Please design a luggage padlock's shackle, 300,000 a year. Datum: long leg's axis x = 0, lock underside z = 0.

The long leg slides and turns in 3.2 mm bores above a floor at z = 1.3. The short leg, at x = -16, stands in a 3.5 mm socket from z = 38.0 to 41.1. Three sleeves have 1.2 mm ledges, undersides at z = 13.15, 19.65 and 26.15; each has a gap 1.8 mm wide, out to radius 2.75, facing -x when the code is right. Otherwise the ledges must hold the leg. A 1 mm plate, its top at 28.35, has a fixed notch of the same size, also facing -x. A frame face at 34.85 must stop the lift at 4.9 mm. Lifted and turned round, the leg must push a ring (face at x = 1.55, z = 32 to 34.65) at least 0.5 mm.

Zip pulls with 3.5 mm holes need 11 mm between the legs, clear to z = 53.5 at mid-bow. Load: 200 N at mid-bow, in rain. Our press can't form thick hard steel.

The pull acts 8 mm from the long leg, so bending governs. I use 3 mm 42CrMo4 wire, bent to a mean radius of 8 mm; it passes the 3.5 mm holes and leaves 13 mm between the legs, clear to z = 57.5 at mid-bow.

Lugs are pinched from the wire itself, so nothing is welded on. Three are 2.0 mm high, 1.2 mm wide and reach 2.5 mm from the axis; they sit 0.4 mm under the ledges and pass the gaps with 0.3 mm a side. A fourth, 1.4 mm high from z = 28.55, meets the frame after 4.9 mm and pushes the ring 0.95 mm.

Each locking lug needs about 2.4 mm³ of metal beyond the wire. A pair of dents 3.6 mm long that stops 0.75 mm from the axis displaces only 1.9 mm³, and the lug would not fill; so these dents reach to 0.6 mm from the axis, which displaces 2.7 mm³. Dents 4.8 mm long would fill the lugs too, but leave a ridge of only 0.3 mm before the fourth lug's dents. The fourth lug needs 1.7 mm³, so its dents stop at 0.75 mm.

The upper dents leave a section modulus of about 2.2 mm³. There 200 N gives about 675 MPa, so after pinching the shackle is hardened to 36 to 39 HRC, yielding near 1,000 MPa, and then chromed. The locking dents leave about 2.04 mm³, but the bending fades down the leg; even all of it, 200 N × 8 mm, would give about 815 MPa there with the direct pull. The short leg ends at z = 38.5, 2.6 mm inside the socket. Both ends have 0.4 mm chamfers to find their bores.

The part in OpenSCAD (millimetres):

```openscad
// Shackle. The long leg is the z axis.

$fn = 96;
eps = 0.01;

PLAY = 0.1;  // a side, where cast and moulded pieces run
ROD = 3;
SPAN = 16;
HEIGHT = 60.5;
BOW_Z = HEIGHT - (ROD + SPAN) / 2;
// ends of the legs
LEG_Z = 1.3;
TIP_Z = 38.5;
ROD_CHAMFER = 0.4;
LUG_W = 1.2;
LUG_H = 2;
UPPER_LUG_H = 1.4;
LUG_R = 2.5;
LUG_GAP = 0.4;
// from the axis to the dents, which displace enough metal to fill the lugs
DENT_X = 0.6;
UPPER_DENT_X = 0.75;
DENT_H = 3.6;
DIAL_W = 3.3;
PITCH = 6.5;
MIDDLE_Z = 16;
DIAL_Z = [for (k = [-1, 0, 1]) MIDDLE_Z + k * PITCH];
LEDGE = 1.2;
SLEEVE_Z = [for (z = DIAL_Z) z - DIAL_W / 2];
LUG_Z = [for (z = SLEEVE_Z) z + PITCH - LEDGE - LUG_GAP - LUG_H];
PLATE_T = 1;
PLATE_Z = SLEEVE_Z[2] + PITCH;
UPPER_LUG_Z = PLATE_Z + PLATE_T + 2 * PLAY;
lugs = true;

// Three locking lugs and the upper lug, each pinched up between two dents before assembly
// [z, height, dent_x]
LUGS = lugs
    ? concat([for (z = LUG_Z) [z, LUG_H, DENT_X]], [[UPPER_LUG_Z, UPPER_LUG_H, UPPER_DENT_X]])
    : [];

module leg(end_z) {
    rotate_extrude()
        polygon([
            [0, end_z],
            [ROD / 2 - ROD_CHAMFER, end_z],
            [ROD / 2, end_z + ROD_CHAMFER],
            [ROD / 2, BOW_Z + eps],
            [0, BOW_Z + eps]
        ]);
}

module bow() {
    translate([-SPAN / 2, 0, BOW_Z])
        rotate([90, 0, 0])
            rotate_extrude(angle = 180)
                translate([SPAN / 2, 0])
                    circle(d = ROD);
}

module lug(z, height) {
    translate([0, 0, z])
        intersection() {
            cylinder(r = LUG_R, h = height);
            translate([-LUG_R - eps, -LUG_W / 2, -eps])
                cube([LUG_R + eps, LUG_W, height + 2 * eps]);
        }
}

module dents(z, height, dent_x) {
    for (side = [0, 1])
        mirror([0, side, 0])
            translate([-dent_x - ROD, LUG_W / 2, z + (height - DENT_H) / 2])
                cube([ROD, ROD, DENT_H]);
}

difference() {
    union() {
        leg(LEG_Z);
        bow();
        translate([-SPAN, 0, 0])
            leg(TIP_Z);
        for (l = LUGS)
            lug(l[0], l[1]);
    }
    for (l = LUGS)
        dents(l[0], l[1], l[2]);
}
```
